The hand-held control panel of a robot arm is a case of 324 × 196 × 34 mm, and this is its rear half, up to a seam 22 mm from the back. The front half has bosses for 2.9 mm tapping screws at 140 mm to each side and 76 mm above and below the middle, which start at the seam. The cable, 7 mm thick, leaves in a rubber grommet through a round opening of 10 mm in the lower edge, centred on the seam, 124 mm to the left as seen from the front. The panel weighs about 1.1 kg and hangs on a cabinet door when it isn't in use. The door has two studs, 80 mm to each side and 50 mm above the middle: a shoulder of 8 mm, 3 mm long, under a head of 12.8 mm that is 5.6 mm high. The panel gets dropped at times. Twenty are needed a year.

The door's studs decide the back face. Two keyholes let the panel be hung up or taken off with one hand: the heads pass openings of 14.2 mm, and the panel then drops 12 mm until 9.2 mm slots rest on the shoulders. The wall is 2.5 mm, so 0.5 mm of the shoulder's length remains as play. Sideways a close fit would be too tight: slots of 8.3 mm allow an error of 0.3 mm in the spacing, but printed PA12 keeps to about 0.3%, which is 0.5 mm over 160 mm, and paint narrows them further. A slot or opening can also come out 0.3 mm too narrow, and paint takes about 0.2 mm more, so an 8.3 mm slot may not pass over its shoulder at all. Slots of 9.2 mm and openings of 14.2 mm leave at least 0.7 mm for the error in the spacing; the studs' heads still overlap the slots by 1.8 mm on each side.

PA12 printed from powder is tough enough for drops, and a run of twenty needs no mould. The shell is painted.

The case's rear edges are chamfered by 12 mm and its corners rounded to 26 mm, which suits the hand. The tapping screws are only 9.5 mm long, so the four corner pillars are hollow: the heads sit 19 mm deep, on 3 mm of material just under the seam, and 6.5 mm of thread reach the front half. Half of the cable's opening is cut into the edge, so the cable can be laid in before the case is closed. The grommet can't hold the cable against a pull: it squeezes it by only 0.2 mm, and when the panel is dropped the jerk would go to the leads inside. So a post stands on the inside of the back, 20 mm in from the opening, 6 mm wide, 10 mm long along the cable and reaching 18 mm from the outer face, which is 0.5 mm short of the cable. A slot of 6 × 2 mm across it takes a cable tie, 4.8 mm wide, round the sheath. The wiring's designer is asked to add the tie, to leave the sheath on for 35 mm inside the edge, and to give the leads beyond it 70 mm to spare, so that the open halves can lie side by side. Two lugs stand 4 mm proud of the top edge, over the keyholes.

CAD program (build123d, mm):

```python
"""Pendant back: its outer face lies on z = 0 with the middle at the origin, the front half is toward +z, and the panel's top toward +y."""

from build123d import *

CLEARANCE = {2: 2.4, 2.9: 3.3, 3: 3.4, 4: 4.5, 4.2: 4.6, 5: 5.5, 6: 6.6, 8: 8.5}
UP = (0, 0, 1)
ON_FLOOR = (Align.CENTER, Align.CENTER, Align.MIN)
DECK_T = 6
FLOOR_T = 6
WALL_T = 4
HANGER_T = 4
PENDANT = (324, 196, 34)
PENDANT_WALL = 2.5
PENDANT_SPLIT = 22
PENDANT_CORNER = 26
PENDANT_STOP = (-124, 44)
PENDANT_HOOKS = ((-80, 50), (80, 50))
PENDANT_PORT = (PENDANT_STOP[0], -PENDANT[1] / 2, PENDANT_SPLIT)  # the cable leaves in the seam
KEYHOLE, STUD_D = 12, 8  # how far the panel drops on the studs, and the diameter of their shoulders
PENDANT_LUG = (50, 4, 14)  # on the top edge, over each keyhole: wide, proud, deep
TIE_POST, TIE_POST_IN = (6, 10, 18), 20  # the post that the cable is tied to: wide, long, height of its top; how far in from the edge
TIE_SLOT = (6, 2, 3)  # for the cable tie: along the cable, high, wall over it
TRAY_T = 6
GROMMETS = {"Floor": ((16, 16), 3, FLOOR_T), "Wall": ((80, 24), 1.5, WALL_T), "Deck": ((48, 48), 2, DECK_T), "Hanger": ((50, 50), 2, HANGER_T),  # hole, lining and wall
            "Tray": ((44, 16), 1.5, TRAY_T), "Pendant": ((10, 10), 1.6, PENDANT_WALL), "Hand": ((9, 9), 1.55, 2.7)}


def grid(xs, ys):
    return [(x, y) for x in xs for y in ys]


def both(v):
    return (-v, v)


def facing(at, way):
    """The place at a point whose z axis looks that way."""
    return Plane(origin=tuple(at), z_dir=tuple(way)).location


def peg(at, way, d, length, mode=Mode.ADD):
    with Locations(facing(at, way)):
        Cylinder(d / 2, length, align=ON_FLOOR, mode=mode)


def corner_spots(middle, size, edge):
    return [(middle[0] + dx, middle[1] + dz) for dx, dz in grid(both(size[0] / 2 - edge), both(size[1] / 2 - edge))]


def pendant_body(inset):
    w, h, d = PENDANT
    with BuildPart() as body:
        with BuildSketch(Plane.XY.offset(inset)):
            RectangleRounded(w - 2 * inset, h - 2 * inset, PENDANT_CORNER - inset)
        extrude(amount=d - 2 * inset)
        fillet(body.faces().sort_by(Axis.Z)[-1].edges(), 8 - inset)
        chamfer(body.faces().sort_by(Axis.Z)[0].edges(), 12 - 0.6 * inset)
    return body.part


def pendant_spots():
    return corner_spots((0, 0), PENDANT, 22)


(wide, proud, deep), edge = PENDANT_LUG, PENDANT[1] / 2
with BuildPart() as back:
    add(pendant_body(0))
    with BuildSketch():
        with Locations(*[(x, edge + proud) for x, _ in PENDANT_HOOKS]):
            RectangleRounded(wide, deep + proud, 3, align=(Align.CENTER, Align.MAX))
    extrude(amount=deep)
    add(pendant_body(PENDANT_WALL), mode=Mode.SUBTRACT)
    split(bisect_by=Plane.XY.offset(PENDANT_SPLIT), keep=Keep.BOTTOM)
    for x, y in pendant_spots():
        peg((x, y, 1), UP, 11, PENDANT_SPLIT - 1)
        peg((x, y, 0), UP, 6.5, PENDANT_SPLIT - 3, Mode.SUBTRACT)
        peg((x, y, 0), UP, CLEARANCE[2.9], PENDANT_SPLIT, Mode.SUBTRACT)
    with BuildSketch():  # keyholes, with room for the print's error and the paint
        for x, y in PENDANT_HOOKS:
            with Locations((x, y - KEYHOLE / 2 - 0.6)):
                SlotCenterToCenter(KEYHOLE, STUD_D + 1.2, rotation=90)
            with Locations((x, y - KEYHOLE)):
                Circle(0.8 * STUD_D + 0.7)
    extrude(amount=PENDANT_WALL, mode=Mode.SUBTRACT)
    peg(PENDANT_PORT, (0, 1, 0), GROMMETS["Pendant"][0][0], 8, Mode.SUBTRACT)
    (post_w, post_l, post_top), (slot_l, slot_h, over) = TIE_POST, TIE_SLOT
    post_x, post_y = PENDANT_PORT[0], PENDANT_PORT[1] + TIE_POST_IN + post_l / 2
    with Locations((post_x, post_y, 1)):  # the post under the cable
        Box(post_w, post_l, post_top - 1, align=ON_FLOOR)
    with Locations((post_x, post_y, post_top - over - slot_h)):  # the tie's slot
        Box(post_w + 2, slot_l, slot_h, align=ON_FLOOR, mode=Mode.SUBTRACT)

result = back.part
```
